- Backs up the end of a carbon tube where a slit metal sleeve is clamped round it.
- Tube: 50 mm outside, 46 mm bore. The liner starts at its end.
- Sleeves grip the first 54.5 mm of some tubes and the first 70 mm of others; one liner must serve both.
- Clamping: two screws of 2 kN each.
- A 3 mm rivet enters from above and another from below, both 31 mm from the tube's end, and each is set against the liner's inside.
- Leads run through it and leave by an opening of up to 38 mm.
- Outdoors in sea air, where carbon corrodes bare aluminium.
- Eight a product, 1,200 a year.

A thin carbon tube stands a clamp's squeeze badly, so the liner has to fill it along the whole grip. I make it 70 mm long for the longer sleeve; under the shorter one it simply reaches further.

It is 6061-T6 drawn tube, turned to 45.7 mm. That leaves 0.15 mm all round for epoxy, which bonds it and, with the anodising, keeps the liner off the carbon. The stainless rivets still touch both, and running their holes through sleeve, tube and liner together bares the aluminium there, so they must be set in wet epoxy. The outer edges have 0.5 mm chamfers, so that it enters without scraping the glue away.

The bore is 42 mm. The 1.85 mm wall gives the rivets metal to set against, and the liner stays wider than the 38 mm opening, so it doesn't narrow the leads' way there. One 3.1 mm hole is drilled straight through both walls, 31 mm from one end.

CAD program (build123d, mm):

```python
"""Tube liner. Bonded into a carbon tube, so that the clamp can't crush it. z runs into the tube from its end; the rivets, upright in use, lie along x."""

from build123d import *

TUBE_BORE = 46
GLUE_LINE = 0.15  # epoxy with glass beads, between the tube's glass ply and anodised, primed metal: no carbon touches aluminium
LINER_D, LINER_BORE, LINER_LENGTH = TUBE_BORE - 2 * GLUE_LINE, 42, 70
MOVING_SEAT = 15
SLEEVE_RIVET_X, SLEEVE_RIVET_HOLE = 46, 3.1  # blind rivets ISO 15983 3, above and below, through sleeve, tube and liner
LEAD_IN = 0.5
LINER_RIVET = SLEEVE_RIVET_X - MOVING_SEAT

with BuildPart() as part:
    with BuildSketch():
        Circle(LINER_D / 2)
        Circle(LINER_BORE / 2, mode=Mode.SUBTRACT)
    extrude(amount=LINER_LENGTH)
    chamfer(part.edges().filter_by(GeomType.CIRCLE).group_by(SortBy.RADIUS)[-1], LEAD_IN)
    with Locations(Plane.YZ.shift_origin((0, 0, LINER_RIVET))):
        Hole(SLEEVE_RIVET_HOLE / 2)

result = part.part
```
